- A left-handed propeller for an underwater thruster: turning anticlockwise, seen from downstream, it drives the vehicle ahead. It also runs in reverse.
- Datum: the motor housing's face, z = 0, z downstream. The housing is 32 mm across and stands still.
- It fits over a rotor 28 mm across whose end face is at z = 26.5. That face has two M2.5 threads at radius 6.5 and, at right angles to them, two 3 mm cooling holes at radius 10 that must stay open.
- A 4 mm shaft passes through and ends at z = 38. A spinner nut 20 mm across closes the end and needs 5 mm of thread.
- Surrounding duct: 60 mm bore, straight from z = 4 to 21.
- Duty: 15 N at 3,500 rpm, with 0.15 N·m available.
- Fresh or salt water, with some grit.
- Four a year.

15 N through the ring between a 32 mm hub and a 60 mm duct needs a jet of about 2.7 m/s. A pitch of 62 mm at 58 rev/s advances 3.6 m/s, which leaves room for slip. Three blades reach 58 mm, 1 mm short of the duct, and are centred at z = 14 in its straight part.

Blade sections are flat with round ends, alike at both edges, because the propeller also reverses. They thin from about 2 mm at the hub to 1.3 mm near the tip. With 5 N on each blade, the root sees about 3 MPa.

The hub is a cup, 32 mm outside to continue the housing's line, with a 28.3 mm bore over the rotor. It starts at z = 1 to clear the housing. Its 6 mm end wall has two counterbored screw holes, and two slots that lead the cooling water out past the spinner.

Twisted blades at four a year suit printing in PA12 powder.

The part in build123d (millimetres):

```python
"""Left propeller."""

import math
from build123d import *

SIDES = (-1, 1)
CLEAR = {2.5: 2.9, 3: 3.4, 4: 4.5}  # clearance holes
EDGE = 0.5
POD_D = 32
ROTOR_D = 28
PRINT_FIT = 0.3
NECK_D = 4
HUB_RIM = 25
HUB_TO = 26.5
VENT_D, VENT_R = 3, 10  # water flushes and cools the motor through the hub
PROP_D, PROP_PITCH, BLADES, BLADE_Z, PROP_FROM, PROP_TO, PROP_SCREW_R, PROP_SCREW_SEAT = 58, 62, 3, 14, 1, 32.5, 6.5, 29.5
BLADE_SECTIONS = [(12, 17, 2.2), (18, 23, 1.9), (24, 27, 1.6), (30, 23, 1.3)]  # radius, chord, thickness
SPINNER_D = 20
UP = (Align.CENTER, Align.CENTER, Align.MIN)


def half_section(points):
    """A (radius, z) outline, ready to revolve about z."""
    return Plane.XZ * Face(Wire.make_polygon([(r, z, 0) for r, z in points]))


def rod(d, z0, z1, mode=Mode.ADD):
    """A round from z0 to z1."""
    with Locations((0, 0, min(z0, z1))):
        Cylinder(d / 2, abs(z1 - z0), align=UP, mode=mode)


PROP_HOLES = [(x * PROP_SCREW_R, 0) for x in SIDES]
VENT_HOLES = [(0, y * VENT_R) for y in SIDES]


def propeller_blade(hand):
    with BuildPart() as blade:
        for radius, chord, thickness in BLADE_SECTIONS:
            with BuildSketch(Plane.YZ.offset(radius)):
                with Locations((0, BLADE_Z)):
                    SlotOverall(chord, thickness, rotation=hand * math.degrees(math.atan(PROP_PITCH / (2 * math.pi * radius))))
        loft()
        Cylinder(PROP_D / 2, PROP_TO, align=UP, mode=Mode.INTERSECT)
    return blade.part


hand = -1

blade, r, bore = propeller_blade(hand), POD_D / 2, (ROTOR_D + PRINT_FIT) / 2
with BuildPart() as prop:
    with BuildSketch(Plane.XZ):
        with BuildLine():
            Polyline((SPINNER_D / 2 + 1, PROP_TO), (0, PROP_TO), (0, PROP_FROM), (r, PROP_FROM), (r, HUB_RIM))
            TangentArc((r, HUB_RIM), (SPINNER_D / 2 + 1, PROP_TO), tangent=(0, 1))
        make_face()
    revolve(axis=Axis.Z)
    with PolarLocations(0, BLADES):
        add(blade)
    revolve(half_section([(0, PROP_FROM), (bore + EDGE, PROP_FROM), (bore, PROP_FROM + EDGE), (bore, HUB_TO), (0, HUB_TO)]), Axis.Z, mode=Mode.SUBTRACT)
    rod(NECK_D + PRINT_FIT, HUB_TO, PROP_TO, Mode.SUBTRACT)
    with Locations(*[(x, y, PROP_TO) for x, y in PROP_HOLES]):
        CounterBoreHole(CLEAR[2.5] / 2, 2.5, PROP_TO - PROP_SCREW_SEAT, PROP_TO - HUB_TO)
    with BuildSketch(Plane.XY.offset(HUB_TO)):
        with PolarLocations(VENT_R + 1, len(VENT_HOLES), start_angle=90):
            SlotCenterToCenter(2, VENT_D)
    extrude(amount=PROP_TO - HUB_TO, mode=Mode.SUBTRACT)

result = prop.part
```
